- Keeps liquid out of the control panel of a laboratory stainer, while the user reads the display and presses the keys through it.
- Datum: the panel's centre, u to the right, v up.
- Openings beneath: a window 50 x 38 at u -36; six 13 mm holes at u 18, 36 and 54, v 10 and -10; four 6.5 mm holes at u -74 and 72, v 6 and -6.
- The 9 mm key caps stand level with the panel's face and travel 0.3 mm at about 3 N.
- The panel is flat from v -22.6 to v 21.4. Beyond that it curves back, at radius 30 below and 20 above.
- Wet gloves, splashes of water, ethanol and xylene.
- Yearly need: 300.

One clear film over all the openings leaves no joint round a key or lamp. Polyester stands ethanol, splashes of xylene and repeated flexing, and film and adhesive sheet cut by laser need no tool. The adhesive sheet gets the panel's openings, at their full size, before it is laid on the film: glue there would cloud the display and bind the film to the key caps, which would stiffen the keys.

The film is 172 x 48 mm. That leaves 5 mm to stick above and below the display window and at least 8.7 mm outside the lamps. Its top edge runs 2.6 mm onto the panel's curve, where the surface falls away by only 0.17 mm, so a thin film follows it.

Thickness is 0.2 mm. Between cap and hole edge the film spans 2 mm. Pressed 0.3 mm it stretches to √(2² + 0.3²) = 2.022 mm, about 1.1%, which polyester recovers from. The 4 mm corner radii give a fingernail no point to lift.

CAD program (build123d, mm):

```python
"""Overlay."""

from build123d import *

OVERLAY = (172, 48, 4)
OVERLAY_T = 0.2

with BuildPart() as part:
    with BuildSketch():
        RectangleRounded(*OVERLAY)
    extrude(amount=OVERLAY_T)

result = part.part
```
